When a loaded trolley bumps into its end stop, the load below it pushes on, and the trolley's front tries to lift. A roller below the track then has to hold it down, and must otherwise stay out of contact so that it adds no drag.

- It sits in a steel fork, 40 mm wide inside, on a fixed 19.8 mm pin.
- The pin's axis lies 27.3 mm under the track's flat underside.
- A slot 22 mm wide runs along the middle of that underside.
- Load: about 2.5 kN, for a moment.
- Damp hall, 5 to 40 °C, no greasing.
- 480 a year.

Contact is rare and short, so I use a solid nylon roller that turns directly on its pin. It needs no grease and spares the track's paint.

A diameter of 54 leaves 0.3 mm under the track: enough to run free, and little enough that the trolley hardly lifts before the roller bears. The length of 39 leaves 0.5 mm at each side of the fork. It also has to bridge the 22 mm slot, and rests on both lips beside it. The 20 mm bore has 0.2 mm of play on the pin. Less the 1 mm chamfers, 37 mm of bore carry 2.5 kN at 3.4 MPa. It is turned, bored and parted from 55 mm rod.

CAD program (FreeCAD, mm):

```python
"""Counter roller."""

import FreeCAD as App
import Part
from FreeCAD import Vector

PIN_HOLE = 20
FORK_GAP = 40
COUNTER_D = 54


def step(d, start, end):
    """A round length on the z axis."""
    return Part.makeCylinder(d / 2, end - start, Vector(0, 0, start))


bore = PIN_HOLE
outside = COUNTER_D
length = FORK_GAP - 1
lead_in = 1

tube = step(outside, 0, length).cut(step(bore, 0, length))
if lead_in:
    tube = tube.makeChamfer(lead_in, [e for e in tube.Edges if isinstance(e.Curve, Part.Circle)])

result = tube
Part.show(result)
```
